Close the rear opening of a pump's crankcase, and give the fitter a place to check and drain the oil. Take heights from the shaft axis, which lies 117 mm ahead of your joint face.

The case's rear face is 336 mm wide and 238 high round an opening of 288 x 218, with a 1.25 mm gasket. Its M10 holes lie at ±72 across, ±115 high, and ±155 across, ±60 high. The crank webs sweep a 74 mm radius; the rods, 38 mm wide, run at 0 and ±88 across.

A dipstick with M16x1.5 thread, 24 mm head and 10 mm stem reaches 140 mm below its seat, and must read levels 5 and 25 mm below the axis. The M14x1.5 drain plug has an 18 mm sealing ring. The case is vented, so the oil only splashes. 300 a year.

With no pressure behind it, the cover needs a flat, stiff joint more than strength. I cast it in A356 aluminium in sand, face the joint, drill it and paint it. The flange is 10 mm thick with eight 11 mm holes.

A dome with 9 mm walls stands 40 mm out from the joint. Its upper side slopes so that the dipstick enters at 65° to the horizontal; through a flat plate it would go in level and read nothing. The seat is 90 mm above the axis, so the tip reaches more than 35 mm below it, past the low mark. It sits 44 mm to one side, between two rods, and the tip stays about 79 mm behind the axis, clear of the webs.

The drain is 98 mm below the axis, near the floor of the opening, in a boss with a 26 mm machined seat.

The part in CadQuery (millimetres):

```python
"""Rear cover."""

import math
import cadquery as cq

PITCH = 88
STOCK = 3  # on the machined faces of castings
DRAFT = 1.2
M10_CLEAR = 11
CASE_HIGH = 119
CROWN_R = 1780
REAR_HALF = 168
CASE_EDGE = 14
EAR_R = 13
REAR_SCREWS = [(s * y, t * z) for y, z in ((72, 115), (155, 60)) for s in (-1, 1) for t in (-1, 1)]
REAR_EARS = REAR_SCREWS[:4]
REAR_FLANGE = 10
REAR_DOME = 40
DOME_SIZE, DOME_WALL, DRAIN_AT, DRAIN_M, DRAIN_SPOT = (280, -85, 100), 9, (0, -98, 20), 14, 26
DIP_AT = (-PITCH / 2, 90, 25)
DIP_LEAN = 65
DIP_M = 16
DIP_SPOT = 25


def rear_outline():
    """The rear face of the case with its ears."""
    return (
        cq.Sketch()
        .rect(2 * REAR_HALF - 1, 3 * CASE_HIGH)
        .push([(0, CROWN_R - CASE_HIGH)])
        .circle(CROWN_R, mode="i")
        .push([(0, CASE_HIGH - CROWN_R)])
        .circle(CROWN_R, mode="i")
        .reset()
        .vertices()
        .fillet(CASE_EDGE)
        .reset()
        .push(REAR_EARS)
        .circle(EAR_R)
        .reset()
        .clean()
        .vertices(cq.selectors.BoxSelector((-100, -200, -1), (100, 200, 1)))
        .fillet(6)
        .reset()
    )


DIP_SEAT = cq.Plane(
    origin=DIP_AT,
    xDir=(1, 0, 0),
    normal=(0, math.sin(math.radians(DIP_LEAN)), math.cos(math.radians(DIP_LEAN))),
)
DRAIN_SEAT = cq.Plane(origin=DRAIN_AT, xDir=(1, 0, 0), normal=(0, 0, 1))


def rear_dome(wall, start):
    """The cover's dome less a wall; its upper side leans to seat the dipstick"""
    width, low, high = DOME_SIZE
    slope = 1 / math.tan(math.radians(DIP_LEAN))
    sections = []
    for z in (start, REAR_DOME - wall):
        rise = z - REAR_FLANGE
        wide = width - 2 * wall - rise / 5
        tall = high - low - 2.3 * wall - rise * (slope + 0.1)
        section = cq.Sketch().rect(wide, tall).vertices().fillet(20 - wall).reset()
        sections.append(section.moved(cq.Location((0, low + wall + rise / 10 + tall / 2, z))))
    return cq.Workplane().placeSketch(*sections).loft().faces(">Z").edges().fillet(6)


def rear_cover_casting():
    width, low, high = DOME_SIZE
    dome_foot = cq.selectors.BoxSelector(
        (-width / 2 - 1, low - 1, REAR_FLANGE - 0.1), (width / 2 + 1, high + 1, REAR_FLANGE + 0.1)
    )
    # boss of the drain plug
    boss = (
        cq.Workplane(origin=(DRAIN_AT[0], DRAIN_AT[1] + 7, REAR_FLANGE))
        .slot2D(14 + DRAIN_SPOT + 2, DRAIN_SPOT + 2, 90)
        .extrude(DRAIN_AT[2] - REAR_FLANGE + 2, taper=8)
    )
    return (
        cq.Workplane(origin=(0, 0, -STOCK))
        .placeSketch(rear_outline())
        .extrude(REAR_FLANGE + STOCK, taper=DRAFT)
        .union(rear_dome(0, REAR_FLANGE))
        .edges(dome_foot)
        .fillet(3)
        .union(boss)
    )


cover = (
    rear_cover_casting()
    .cut(rear_dome(DOME_WALL, -STOCK))
    .intersect(cq.Workplane().box(999, 999, 999, centered=(True, True, False)))
)
for plane, spot, d, depth in (
    (DIP_SEAT, DIP_SPOT, DIP_M, 20),
    (DRAIN_SEAT, DRAIN_SPOT, DRAIN_M, DRAIN_AT[2] + 3),
):
    cover = cover.cut(cq.Workplane(plane).circle(spot / 2).extrude(25))
    cover = cover.cut(cq.Workplane(plane).circle(d / 2).extrude(-depth))

screw_holes = (
    cq.Workplane(origin=(0, 0, REAR_FLANGE))
    .pushPoints(REAR_SCREWS)
    .circle(M10_CLEAR / 2)
    .extrude(-REAR_FLANGE - 1)
)

result = cover.cut(screw_holes)
```
